Two sealed tubes lift an ROV and serve as its feet on deck. Design the tube; the caps exist. Sixty a year.

Datum: the front end. The tube lies in cradles of 30 mm radius, from 22 to 62 mm and from 272 to 312 mm, held by straps. Each end takes a plug 54.3 mm in diameter and 15 mm long, with two O-rings 50 × 2.5 in grooves 50.5 mm in diameter. Each cap adds 5 mm outside the end, at the tube's diameter, and weighs 66 g.

Each closed float must lift at least 0.3 kg in fresh water. It hangs well below the hull, so beyond that, weight here is welcome: it helps keep the vehicle upright. Users want to see any water that gets in. Expect 0.5 MPa outside, 100 N knocks on stone, sun, and 0 to 40 °C.

Seeing a leak asks for a clear tube, so I take cast acrylic, 60 mm outside to fit the cradles. Its outside stays as bought; only the ends are faced and bored on the lathe.

At 325 mm long, with caps, a float displaces 0.95 kg. With a 44 mm bore the tube weighs 0.47 kg, and with 0.13 kg of caps that leaves 0.34 kg of lift. A 40 mm bore would leave only about 0.25 kg, so an 8 mm wall is near the most I can use. It takes deck knocks and puts weight where it is wanted.

The raw bore of a cast tube is too rough and uneven to seal on. Each end is bored to 54.5 mm for 15 mm, which squeezes the O-rings by 20%. A lead-in 2 mm long keeps the mouth from cutting them, and a 45° cone runs out into the raw bore. The seat's wall is 2.75 mm: 0.5 × 30 / 2.75 = 5.5 MPa.

The model, in CadQuery:

```python
"""Float tube."""

import cadquery as cq

TUBE_LEAD, TUBE_LEAD_L, SEAT_RUN_OUT = 0.8, 2, 2
FLOAT_D = 60
FLOAT_BORE = 44
FLOAT_L = 325
FLOAT_PLUG_L = 15
FLOAT_SEAT = 54.5


def turned(outline):
    """A solid of revolution about z from (r, z) corners."""
    return cq.Workplane("XZ").polyline(outline).close().revolve(360, (0, 0), (0, 1))


def tube_mouth(bore, seat, depth):
    """(r, z) from a tube's end inward: lead-in, seat, and its run-out into the raw bore."""
    return [(seat / 2 + TUBE_LEAD, 0), (seat / 2, TUBE_LEAD_L), (seat / 2, depth), (bore / 2, depth + max(SEAT_RUN_OUT, (seat - bore) / 2))]


d = FLOAT_D
length = FLOAT_L
mouth = tube_mouth(FLOAT_BORE, FLOAT_SEAT, FLOAT_PLUG_L)

result = turned([(d / 2, 0), (d / 2, length), *[(r, length - z) for r, z in mouth], *mouth[::-1]])
```
